A toy car has a smoky ABS rail along its left side, and a blue cover is to dress the rail's top and outside. Positions are in mm: x outwards from the car's centre plane, y backwards, z from the floor.
- Rail: top at z 22.2, falling from y 21 to z 19.4 at y 27. Outer face at x 18.9 at z 7.3, leaning in 1 degree; top edge bevelled from x 17.4 to 18.9 over 2.2 mm of height.
- Two holes in the rail's top, 2.06 mm wide, at x 15.75, y 5 and 13.5.
- A fin stands on the rail from y 17.1 backwards, x 13.9 to 18.
- A folding leg passes inside x 12.4.
- Wheels 18.6 mm across, centred at z 9.3, y -14.3 and 35.2, begin at x 19.7.
- No load beyond handling; wet floors; 100,000 a year.

The cover is an angle: a plate on the rail's top, 1.3 to 1.9 mm thick, and a skirt of about 1.5 mm down its outside. Its underside is cut to the rail's own form, so it beds on top, bevel and side. Blue ABS takes cement well on an ABS rail.

Two 2 mm pegs reach 2.2 mm into the rail and locate the cover while the cement sets. From y 17 the plate stops and only the outer strip runs on, beside the fin. The skirt's lower edge climbs toward the back, from z 15.8 to about 21.

The mould opens upward from the foot of the skirt, with 1 degree of draft. Three shallow vents in the top come out with that pull. The slot in the skirt faces sideways and needs a small side core.

CAD program (build123d, mm):

```python
"""Left trim."""

import math
from functools import cache
from build123d import *

def rect(u0, u1, v0, v1, *radius):
    return [(u0, v0, *radius), (u1, v0, *radius), (u1, v1, *radius), (u0, v1, *radius)]


def circle(centre, diameter):
    return (*centre, diameter)


DRAFT = 1.0
CORE_DRAFT = 0.6  # bosses, ribs and bores
PEG_D = 2.0  # trims sit on pegs
FOOT_SEAM = 7.3
RAIL_IN, RAIL_OUT, RAIL_END, RAIL_TOP = 12.6, 18.9, 39.5, 22.2
RAIL_FALL = [(21, RAIL_TOP), (27, 19.4)]
RAIL_MID = (RAIL_IN + RAIL_OUT) / 2
TRIM_PLAN = [(13, 1.6), (20.3, 1.4), (20.3, 25.6), (18.1, 25.6), (18.1, 17), (13, 17)]
TRIM_SIDE = [(0, 15.8), (13, 15.8), (25.3, 21.1), (20.3, 24.2), (0, 23.4)]
TRIM_PEGS_Y, TRIM_VENTS_Y = (5, 13.5), (3, 5.8, 8.6)
TRIM_SLOT, TRIM_SLOT_FLOOR = rect(8, 12.6, 18.4, 19.6, 0.55), 19.85
ADD, CUT, KEEP = Mode.ADD, Mode.SUBTRACT, Mode.INTERSECT
WAY = {"x": Vector(1, 0, 0), "y": Vector(0, 1, 0), "z": Vector(0, 0, 1)}


def across(axis, level):
    return {"x": Plane.YZ.offset(level), "y": Plane.XZ.offset(-level), "z": Plane.XY.offset(level)}[axis]


def inset(outline, wall):
    """The outline with every side moved inward by wall."""
    corners = [Vector(u, v) for u, v, *_ in outline]
    turn = math.copysign(1, sum(a.cross(b).Z for a, b in zip(corners, corners[1:] + corners[:1])))
    moved = []
    for k, (_, _, *radius) in enumerate(outline):
        before, after = (corners[k] - corners[k - 1]).normalized(), (corners[(k + 1) % len(corners)] - corners[k]).normalized()
        point = corners[k] + Vector(0, 0, turn).cross(before + after) * (wall / (1 + before.dot(after)))
        moved.append((point.X, point.Y, *[r - wall for r in radius if r - wall > 0.4]))
    return moved


def sketch(plane, outline):
    """A circle, or a polygon with its rounded corners."""
    with BuildSketch(plane, mode=Mode.PRIVATE) as drawn:
        if isinstance(outline, tuple):
            with Locations(outline[:2]):
                Circle(outline[2] / 2)
        else:
            Polygon(*[corner[:2] for corner in outline], align=None)
            for u, v, radius in (corner for corner in outline if len(corner) > 2):
                fillet(drawn.vertices().sort_by_distance((u, v, 0))[0], radius)
    return drawn.sketch


def prism(axis, outline, start, end, lean=0):
    """An extrusion from start to end along the axis, which narrows by the draft angle lean."""
    plane, way = across(axis, start), WAY[axis] * math.copysign(1, end - start)
    with BuildPart(mode=Mode.PRIVATE) as feature:
        extrude(sketch(plane, outline), abs(end - start), dir=way)
        if lean:
            draft([face for face in feature.faces() if abs(face.normal_at().dot(way)) < 0.5], Plane(plane.origin, z_dir=way), lean)
    return feature.part


def pad(axis, outline, start, end, lean=DRAFT, mode=ADD):
    add(prism(axis, outline, start, end, lean), mode=mode)


def pocket(axis, outline, mouth, floor, lean=CORE_DRAFT):
    pad(axis, outline, mouth, floor, lean, CUT)


def profile(axis, outline):
    """Keeps what lies inside the outline, seen along the axis."""
    pad(axis, outline, -200, 200, 0, KEEP)


def facet(inside, a, b, c, wall=0, pair=False):
    """Slices off what lies beyond the plane through a, b and c; a pair is mirrored in x."""
    for side in (1, -1) if pair else (1,):
        p, q, r = (Vector(side * x, y, z) for x, y, z in (a, b, c))
        normal = (q - p).cross(r - p).normalized()
        normal *= math.copysign(1, normal.dot(p - Vector(inside)))
        extrude(sketch(Plane(p - normal * wall, z_dir=normal), rect(-300, 300, -300, 300)), 100, dir=normal, mode=CUT)


@cache
def rail_form(wall):
    inside = (RAIL_MID, 10, 10)
    with BuildPart() as form:
        pad("z", inset(rect(RAIL_IN, RAIL_OUT, -12, RAIL_END), wall), FOOT_SEAM, RAIL_TOP - wall)
        facet(inside, (0, *RAIL_FALL[0]), (1, *RAIL_FALL[0]), (0, *RAIL_FALL[1]), wall)
        facet(inside, (0, -2, RAIL_TOP), (1, -2, RAIL_TOP), (0, -12, RAIL_TOP - 3.4), wall)
        facet(inside, (RAIL_OUT - 1.5, 0, RAIL_TOP), (RAIL_OUT - 1.5, 1, RAIL_TOP), (RAIL_OUT, 0, RAIL_TOP - 2.2), wall)
    return form.part


@cache
def make_left_trim():
    """Blue cover over the top and the outside of a rail."""
    with BuildPart() as part:
        pad("z", TRIM_PLAN, TRIM_SIDE[0][1], 25)
        profile("x", TRIM_SIDE)
        facet((RAIL_MID, 10, 18), (18.4, 0, 23.5), (18.4, 20, 24.3), (20.2, 0, 21.3))
        add(rail_form(0), mode=CUT)
        pocket("z", rect(10, 17, -1, 27), 10, RAIL_TOP, 0)
        for y in TRIM_PEGS_Y:
            pad("z", circle((RAIL_MID, y), PEG_D), RAIL_TOP, RAIL_TOP - 2.2, 0)
        for y in TRIM_VENTS_Y:
            pocket("z", [(14, y + 1), (18, y), (18, y + 1.5), (14, y + 1.8)], 25, RAIL_TOP + 1, 0)
        pocket("x", TRIM_SLOT, TRIM_SLOT_FLOOR + 1, TRIM_SLOT_FLOOR, 0)
    return part.part


result = make_left_trim()
```
